Mounting plate for the electrics in a control cabinet. Datum: centreline, and the lower pair of fixing points.

- Cabinet: four M6 fixings at x ±210, y 0 and 580, standing 20 off the back wall. The door opening is 486 wide.
- Two top-hat rails, 400 long, at y 35 and 520: M4 screws from the front at x ±188.
- Units with M4 threads in their backs, screwed from behind: controller at (−90, 330), holes 230 x 170; power supply at (150, 270), 97 x 265; lift drive at (−130, 155), 120 x 67; air valve at (5, 155), two holes 30 apart in x.
- Total load about 12 kg.
- The plate must be earthed through its fixings.
- 100 a year.

The panel is wired on the bench and then goes in through the door, so it must pass a 486 mm opening. At 460 wide it has 13 mm on each side. It is 620 high, which leaves 20 mm beyond the fixings at top and bottom.

I use 2 mm galvanised sheet, laser-cut and left unpainted. The zinc protects it indoors, and its bare face makes the earth contact at the four fixings, where paint would have to be scraped off.

The units have threads of their own, so they get fourteen plain Ø4.5 holes and are screwed from behind before the panel goes in. The rails are screwed from the front into four M4 threads tapped in the sheet. Those have barely three turns, which is enough for rails that carry about 4 kg between them. The fixings pass through Ø6.6 holes. The sheet has no folded edges, as the panel stands upright and the 12 kg act mostly in its own plane.

The model, in build123d:

```python
"""Back panel."""

from collections import namedtuple
from functools import cache
from build123d import *

SHEET = 2
PANEL_W = 460
PANEL_Z0 = 570
PANEL_Z1 = 1190
PANEL_STUDS = [(x, z) for x in (-210, 210) for z in (590, 1170)]
DIN_L, DIN_ZS = 400, (1110, 625)  # top-hat rail 35 x 7.5 to EN 60715
UP, DOWN = (0, 0, 1), (0, 0, -1)
PITCH = {2: 0.4, 3: 0.5, 4: 0.7, 5: 0.8, 6: 1, 8: 1.25, 10: 1.5, 12: 1.75, 16: 2, 20: 2.5}
CLEAR = {2: 2.4, 3: 3.4, 4: 4.5, 5: 5.5, 6: 6.6, 8: 9, 10: 11, 12: 13.5, 16: 17.5, 20: 22}
COUNTERBORE = {5: 10, 6: 11, 8: 15}
SUNK = 0.3  # a countersunk head lies this far under the face
Bore = namedtuple("Bore", "at along d depth kind through sink head pitch", defaults=("plain", True, 0, None, None))


def frame(origin, z=UP, x=None):
    return Location(Plane(origin=origin, x_dir=x, z_dir=z))


def tapped(at, along, m, depth, through=False, pitch=None):
    return Bore(at, along, m, depth, "tap", through, pitch=pitch or PITCH[m])


def clearance(at, along, m, depth, sunk=False, head=0):
    return Bore(at, along, CLEAR[m], depth, sink=2.24 * m + 2 * SUNK if sunk else 0, head=(COUNTERBORE[m], head) if head else None)


def chamfered(rows):
    """Rows of (diameter, z) or (diameter, z, chamfer) as plain corners."""
    corners = []
    for k, row in enumerate(rows):
        here = Vector(row[0] / 2, row[1])
        sides = [Vector(n[0] / 2, n[1]) - here for n in (rows[k - 1], rows[(k + 1) % len(rows)])]
        corners += [here + side.normalized() * row[2] for side in sides] if len(row) > 2 else [here]
    return [(2 * c.X, c.Y) for c in corners]


def half_section(rows):
    return Face(Wire.make_polygon([(d / 2, 0, z) for d, z in chamfered(rows)]))


def block(x0, x1, y0, y1, z0, z1, mode=Mode.ADD):
    add(Solid.make_box(x1 - x0, y1 - y0, z1 - z0, Plane((x0, y0, z0))), mode=mode)


def drill(bores, core=True):
    """Feature: holes. A blind thread is drilled three pitches deeper at its core size."""
    cutters = []
    for b in bores:
        mouth = [(b.head[0], -0.5), (b.head[0], b.head[1]), (b.d, b.head[1])] if b.head else [(b.sink + 1, -0.5), (b.d, (b.sink - b.d) / 2)] if b.sink else [(b.d, -0.5)]
        end = [(b.d, b.depth + 0.5 * b.through)]
        if b.kind == "tap" and not b.through and core:
            end += [(b.d - b.pitch, b.depth), (b.d - b.pitch, b.depth + 3 * b.pitch)]
        cutters.append(Solid.revolve(half_section([(0, -0.5), *mouth, *end, (0, end[-1][1])]), 360, Axis.Z).moved(frame(b.at, b.along)))
    add(cutters, mode=Mode.SUBTRACT)


def both(x):
    return (-x, x)


Unit = namedtuple("Unit", "x z w h d grams bought")
PANEL_UNITS = {
    "Robot controller": Unit(-90, 920, 260, 200, 110, 4200, "six-axis cobot controller with safety board, 24 V 60 W"),
    "Drive supply": Unit(150, 860, 127, 295, 60, 2300, "power supply 230 V to 48 V 42 A 2000 W"),  # cooled by its own fans
    "Lift drive": Unit(-130, 745, 150, 97, 53, 580, "servo drive 48 V, 20 A, 50 A peak, with brake output"),
    "Air valve": Unit(5, 745, 60, 40, 35, 160, "3/2 solenoid valve 24 V 2 W, normally open, G1/8"),
}
DIN_SCREWS = both(DIN_L / 2 - 12)


def unit_bores(u):
    return [tapped((x, y, 0), UP, 4, 8) for x, y in (((-15, 0), (15, 0)) if u.w < 100 else [(x, y) for x in both(u.w / 2 - 15) for y in both(u.h / 2 - 15)])]


def back_panel_bores():
    return [tapped((x, z, 0), DOWN, 4, SHEET, True) for x in DIN_SCREWS for z in DIN_ZS]


@cache
def make_back_panel():
    """Its z points into the cabinet from the front face, its y up. The lower fixings, y 0 in the brief, lie at y = 590 here."""
    with BuildPart() as panel:
        block(*both(PANEL_W / 2), PANEL_Z0, PANEL_Z1, -SHEET, 0)
        drill([*back_panel_bores(), *(clearance((*p, 0), DOWN, 6, SHEET) for p in PANEL_STUDS), *(clearance((u.x + b.at[0], u.z + b.at[1], 0), DOWN, 4, SHEET) for u in PANEL_UNITS.values() for b in unit_bores(u))])
    return panel.part


result = make_back_panel()
```
